A robot thumb has one drive that swings it and a second that bends it; this bracket carries the second on the first. Datum: swing axis Z, with the thumb pointing toward −x and the bend axis at x = −31.4, z = 0.

- Swing drive: its wheel's middle plane is z = 8.6. Its housing fills 5.2 mm either side of that plane, and the journals on the shaft, which turn with the bracket, reach 5.38 mm, so the bracket must hold the shaft outside both.
- Shaft: 17.6 mm long, centred on that plane; 16-tooth spline, module 0.3, flat toward +y, pressed in.
- Stop: 1° past the swing's open end, against lobes of 1.85 mm radius on the housing, centred 5.4 mm from the axis and then 22.5° off the thumb's direction.
- Bend drive: mounts below a face at z = 2, rolled 14° about x. Two M2.5 × 8 screws at x = −20.2, y = ±4.1; 2.5 mm locating peg at x = −16.6.
- Moment from the thumb: 2.2 N m peak.
- 2,000 a year; keep it light.

The bracket is a fork and an arm in one piece, with the arm's seat rolled 14° to the fork. At 2,000 a year that is milled from 7075-T6 in four set-ups, and the alloy keeps a thin arm strong.

Two eyes stand 5.4 mm either side of the swing wheel's middle plane, 0.2 mm clear of the housing and 0.02 mm clear of the journals. Both are broached for the splined shaft, so torque enters equally above and below. The web between them starts 6.84 mm from the axis. There it meets the housing's lobes 1° past the end of travel, so the bracket is its own stop.

The arm is 4.5 mm thick and 13.5 mm wide. At the two 2.7 mm screw holes, 8.1 mm of width remains, and the peak moment gives 2,200 / 27.3 = 80 MPa. M2.5 × 8 screws then reach 3.5 mm into the bend drive. The 4 mm fillets only round the outline, seen along the swing axis. The corners where the arm's upper and lower faces meet the web have a 1 mm radius of their own, which a cutter with rounded corners leaves. The arm is 8.8 mm wide there, and the peak moment gives 2,200 / 29.7 = 74 MPa. The radius raises that about 1.5 times, to 110 MPa. A sharp corner, with 0.1 mm left by the cutter, would raise it about 3.2 times, to 240 MPa. That is about all that 7075-T6 stands in the long run from a load that comes and goes, and the thumb's moment could crack the arm in time.

The part in CadQuery (millimetres):

```python
"""Thumb carrier. Turns with the swing module's axle and carries the bend module"""

import math
import cadquery as cq

LEAD_IN = 0.3
PRESSURE = 20.0
SPLINE_MODULE = 0.3
SPLINE_TEETH = 16
SPLINE_FLAT = 2.2
SPLINE_PRESS = 0.01
SPLINE_TIP_R, SPLINE_BORE_R = (SPLINE_MODULE * (SPLINE_TEETH / 2 + share) for share in (1, -0.5))
AXLE_HALF = 8.8
LOBE_R = 1.85
OVERRUN = 1.0
CASE_FACE = -2.0
CASE_SCREW = (4.1, -11.2)
CASE_PILOT_Z = -14.8
CASE_PILOT_D = 2.5
CASE_SEAT_TOP = -8.2
ANCHOR = (5.4, 105.0)
SWING_H = 8.6
SWING_YAW = 20.5
SWING_RANGE = (-31, 29)
BEND_OUT = 31.4
THUMB_ROLL = 14.0
CARRIER_R = 4.3
CARRIER_SIDES = (5.8, -7.7)
CARRIER_GAP = 5.4
CARRIER_ARM = 4.5
CARRIER_SEAT = 9.5
CARRIER_FILLET = 1.0  # where the arm's upper and lower faces meet the web
SWING_STOP = 180 - SWING_YAW + SWING_RANGE[0] - OVERRUN
CARRIER_WEB = (ANCHOR[0] * math.cos(math.radians(SWING_STOP - ANCHOR[1])) + LOBE_R, 11.0)  # the web meets the case's lobes at the swing's stop

bottom, floor, roof, top = SWING_H - AXLE_HALF, SWING_H - CARRIER_GAP, SWING_H + CARRIER_GAP, SWING_H + AXLE_HALF


def polar(radius, angle):
    return radius * math.cos(math.radians(angle)), radius * math.sin(math.radians(angle))


def tan(angle):
    return math.tan(math.radians(angle))


def carrier_blank():
    front, shoulder = -BEND_OUT - CASE_SEAT_TOP, -CARRIER_WEB[1] - 5
    return (
        cq.Workplane("XY", origin=(0, 0, bottom))
        .moveTo(0, CARRIER_R)
        .lineTo(-CARRIER_WEB[1], CARRIER_R)
        .lineTo(shoulder, CARRIER_SIDES[0])
        .lineTo(front, CARRIER_SIDES[0])
        .lineTo(front, CARRIER_SIDES[1])
        .lineTo(shoulder, CARRIER_SIDES[1])
        .lineTo(-CARRIER_WEB[1], -CARRIER_R)
        .lineTo(0, -CARRIER_R)
        .threePointArc((CARRIER_R, 0), (0, CARRIER_R))
        .close()
        .extrude(top - bottom)
        .edges("|Z").edges("<X").fillet(1.5)
        .edges("|Z")
        .edges(cq.selectors.BoxSelector((shoulder - 0.1, -10, bottom), (-CARRIER_WEB[1] + 0.1, 10, top)))
        .fillet(4.0)
    )


def carrier_spline():
    """Involute teeth between two radii. Its flat looks along +Y. The play is on each flank and on the flat."""
    play = -SPLINE_PRESS / 2
    root, tip = SPLINE_BORE_R, SPLINE_TIP_R - SPLINE_PRESS
    middle, pitch = (root + tip) / 2, 360 / SPLINE_TEETH
    pressure = math.radians(PRESSURE)
    base = SPLINE_MODULE * SPLINE_TEETH / 2 * math.cos(pressure)

    def involute(angle):
        return math.tan(angle) - angle

    def half(r):
        return math.degrees(math.pi / 2 / SPLINE_TEETH + involute(pressure) - involute(math.acos(min(base / r, 1))) + play / r)

    teeth = cq.Workplane("XY", origin=(0, 0, bottom)).moveTo(*polar(root, -half(root)))
    for k in range(SPLINE_TEETH):
        turn = k * pitch
        teeth = (
            teeth.threePointArc(polar(middle, turn - half(middle)), polar(tip, turn - half(tip)))
            .threePointArc(polar(tip, turn), polar(tip, turn + half(tip)))
            .threePointArc(polar(middle, turn + half(middle)), polar(root, turn + half(root)))
            .threePointArc(polar(root, turn + pitch / 2), polar(root, turn + pitch - half(root)))
        )
    below_flat = cq.Workplane("XY").box(10, 10, 40).translate((0, SPLINE_FLAT + play - 5, 0))
    return teeth.close().extrude(top - bottom).intersect(below_flat)


def lead_in():
    """The countersink of the axle's spline, from above."""
    r = SPLINE_BORE_R + LEAD_IN
    return (
        cq.Workplane("XZ")
        .polyline([(0, top - r), (r + 0.5, top + 0.5), (0, top + 0.5)])
        .close()
        .revolve(360, (0, 0, 0), (0, 1, 0))
    )


def rolled(tool):
    return tool.rotate((0, 0, 0), (1, 0, 0), THUMB_ROLL)


def arm_room(web, face, far):
    """What is milled away from one face of the arm outward, with a round edge that leaves the fillet at the web."""
    return rolled(
        cq.Workplane("XZ", origin=(0, 12, 0))
        .polyline([(-30, face), (web, face), (web, far), (-30, far)])
        .close()
        .extrude(24)
        .edges(cq.selectors.NearestToPointSelector((web, 0, face)))
        .fillet(CARRIER_FILLET)
    )


def seat_screws():
    """The two screws that hold a case on its seat."""
    return rolled(
        cq.Workplane("XY", origin=(-BEND_OUT - CASE_SCREW[1], 0, -CASE_FACE - 0.5))
        .pushPoints([(0, -CASE_SCREW[0]), (0, CASE_SCREW[0])])
        .circle(2.7 / 2)
        .extrude(CARRIER_ARM + 1)
    )


def seat_pilot():
    """The blind pilot in the seat, with the drill's point."""
    r, depth = CASE_PILOT_D / 2, 1.3
    return rolled(
        cq.Workplane("XZ")
        .polyline([(0, -0.5), (r, -0.5), (r, depth), (0, depth + r * tan(31))])
        .close()
        .revolve(360, (0, 0, 0), (0, 1, 0))
        .translate((-BEND_OUT - CASE_PILOT_Z, 0, -CASE_FACE))
    )


gap = cq.Workplane("XY").box(10 + CARRIER_WEB[0], 20, roof - floor, centered=False).translate((-CARRIER_WEB[0], -10, floor))

result = (
    carrier_blank()
    .cut(arm_room(-CARRIER_WEB[1], CARRIER_ARM - CASE_FACE, top + 4))
    .cut(arm_room(-CARRIER_SEAT, -CASE_FACE, -5))
    .cut(gap)
    .cut(lead_in())
    .cut(seat_screws())
    .cut(seat_pilot())
    .cut(carrier_spline())
)
```
